- Closes the well in the top of a moulded polypropylene bike pedal, over a loose steel weight and the pedal's spindle. It is never opened again.
- The well has a recess of 30 x 63 mm, 2 mm deep, with a ledge 1.5 mm wide all round.
- The spindle's top is 4 mm below the ledge.
- The pedal's tread has studs 2.5 mm high in rows 11 mm apart, two to a row at 10 mm. The shoe should feel no difference over the lid.
- A foot presses on the whole tread with up to 1,500 N. About 400 N of it falls here.
- Two per bike, 40,000 a year. Sweat and dirt from shoes.

Polypropylene is the obvious choice, because the pedal is made of it and the two can then be welded ultrasonically round the ledge. There is no room for screws on 1.5 mm. A flat underside would give the weld no place to start, so a pointed ridge runs all round it, 0.7 mm in from the edge. It is 0.5 mm high and 0.6 mm wide at its foot, and melts first.

The plate is 29.8 x 62.8 x 2 mm, so it drops in with 0.1 mm of play a side and lies flush once the ridge has melted. Ten tapered studs, 2.5 mm high, continue the tread's pattern at 10 x 11 mm. Their 15 degree flanks leave the mould easily. The gate is at one end, clear of the tread.

Strength is the weak point, and 2 mm alone would be too thin. The weld is at most 1.4 mm wide, too narrow to keep the edges from turning, so the plate counts as resting on the two long ledges, 27 mm apart. Each of the two lines of studs brings 200 N, 8.5 mm in from its ledge. That is 200 x 8.5 = 1,700 N mm. On a plain plate's section of 60 x 2² / 6 = 40 mm³ it would make about 43 MPa, and polypropylene yields at 30 to 35 MPa. So the underside has a pad 2 mm deep, 26.4 x 59.4 mm, which fits inside the ledge. The plate is 4 mm thick there, with a section of 59.4 x 4² / 6 = 158 mm³, and the stress falls to about 11 MPa. The thick middle may sink slightly as it cools, which a shoe won't feel among the studs. A loading test must confirm it, weld included. If the plate does sag, the spindle lies 2 mm below the pad.

CAD program (CadQuery, mm):

```python
"""Pedal lid."""

from math import radians, tan
import cadquery as cq

PEDAL_LID = (30, 63, 2)
PAD = (26.4, 59.4, 2)  # fits inside the ledge
WELD_RIDGE = (0.7, 0.6, 0.5)  # distance from the edge, width, height


def pin(d, start, end, draft=0.6):
    """A cone of diameter d at start that narrows toward end."""
    small = d - 2 * abs(end - start) * tan(radians(draft))
    return cq.Solid.makeCone(
        d / 2, small / 2, abs(end - start), cq.Vector(0, 0, start), cq.Vector(0, 0, end - start)
    )


def ridge(run):
    """A pointed ridge along y that hangs from z = 0."""
    _, width, height = WELD_RIDGE
    corners = [(-width / 2, 0), (width / 2, 0), (0, -height)]
    return cq.Workplane("XZ").polyline(corners).close().extrude(run / 2, both=True)


w, length, t = PEDAL_LID
lid = cq.Workplane("XY").box(w - 0.2, length - 0.2, t, centered=(True, True, False))

# pad that stiffens the plate
pad = cq.Workplane("XY", origin=(0, 0, -PAD[2])).box(*PAD, centered=(True, True, False))
lid = lid.union(pad)

# ridge round the underside that melts first in the weld
x, y = (w - 0.2) / 2 - WELD_RIDGE[0], (length - 0.2) / 2 - WELD_RIDGE[0]
for side in (-1, 1):
    lid = lid.union(ridge(2 * y).translate((side * x, 0, 0)))
    lid = lid.union(ridge(2 * x).rotate((0, 0, 0), (0, 0, 1), 90).translate((0, side * y, 0)))

# tread studs
stud = pin(5, -0.5, 2.5, 15)
studs = (
    cq.Workplane("XY", origin=(0, 0, t))
    .rarray(10, 11, 2, 5)
    .eachpoint(lambda loc: stud.moved(loc), True)
)

result = lid.union(studs)
```
